The backbone of a vacuum gripper for flat panels, carried by a robot. Positions are in mm along it from the centre of the robot's adapter.

1. The adapter lies on top, with two M8 bolts at ±65 and corner brackets beside it.
2. Two cross arms, 40 mm wide, hang below at −305 and 105, each on one M8 bolt from above. They carry the suction cups.
3. A vacuum ejector sits on top, on two M8 bolts from below at −225 and −125.
4. A hose clamp goes on the end nearest 105, with two M8 screws 40 mm apart, one above the other.
5. Panels weigh 25 kg and are moved at 5 m/s².
6. Users will want to shift or add brackets.

Make it light; 1,500 a year are needed.

Users want to move things, so I take a standard slotted profile in 6063: brackets clamp anywhere along it, and the shop only saws, drills and taps.

The section is three 40 mm cells, stood on edge: 40 wide and 120 high. The far cross arm overhangs the adapter's bolt by 240 mm, and in the lifting direction three cells are more than twenty times as stiff as one. The height also gives the hose clamp its place. The profile's core bores are 40 mm apart and 6.8 mm wide, already the tapping size for M8, so two of them are simply threaded 19 mm deep.

The beam runs from −370 to 130, 500 mm in all, which covers both cross arms with 5 mm to spare at the near end. Six Ø9 holes go right through the 120 mm, so that every bolt clamps the full height. The ends are deburred, and the beam is anodised.

The part in CadQuery (millimetres):

```python
"""Gripper beam, along z from the centre of the adapter; its top faces +y."""

import cadquery as cq

M8, M8_CLEAR = 8, 9
CELL, CORE, SLOT = 40, 6.8, (8.2, 4.3, 20, 12.2)  # slot-8 profile: slot width, lip, inside width, depth
BEAM_X, BEAM_CELLS = (-370, 130), 3
LEG_X = (-305, 105)
ADAPTER_BOLTS = [(-65, 0), (65, 0)]
PUMP_X = -175
PUMP_BOLTS = [(-50, 0), (50, 0)]

low, high = BEAM_X
width = BEAM_CELLS * CELL
centres = [(0, (k - (BEAM_CELLS - 1) / 2) * CELL) for k in range(BEAM_CELLS)]
holes = [*LEG_X, *(x for x, _ in ADAPTER_BOLTS), *(PUMP_X + x for x, _ in PUMP_BOLTS)]

beam = (
    cq.Workplane("XY", origin=(0, 0, low))
    .rect(CELL, width)
    .extrude(high - low)
    .edges("|Z")
    .chamfer(2)
)

# a T-slot in each outer face of each cell
mouth, lip, inside, deep = SLOT
half = [(0, -mouth / 2), (lip, -mouth / 2), (lip, -inside / 2), (lip + 2.5, -inside / 2), (deep, -mouth / 2)]
slot = (
    cq.Workplane("XY", origin=(0, 0, low))
    .polyline([(CELL / 2 - d, v) for d, v in half + [(d, -v) for d, v in half[::-1]]])
    .close()
    .extrude(high - low)
)
for angle, row in ((0, centres), (90, centres[-1:]), (180, centres), (270, centres[:1])):
    for x, y in row:
        beam = beam.cut(slot.rotate((0, 0, 0), (0, 0, 1), angle).translate((x, y, 0)))

# cores, and the hose clamp's threads in the end
beam = (
    beam.copyWorkplane(cq.Workplane("XY", origin=(0, 0, high)))
    .pushPoints(centres)
    .hole(CORE)
    .pushPoints(centres[1:])
    .hole(M8, 19)
)

# bolts
result = (
    beam.copyWorkplane(cq.Workplane("XZ", origin=(0, -width / 2, 0)))
    .pushPoints([(0, z) for z in holes])
    .hole(M8_CLEAR)
)
```
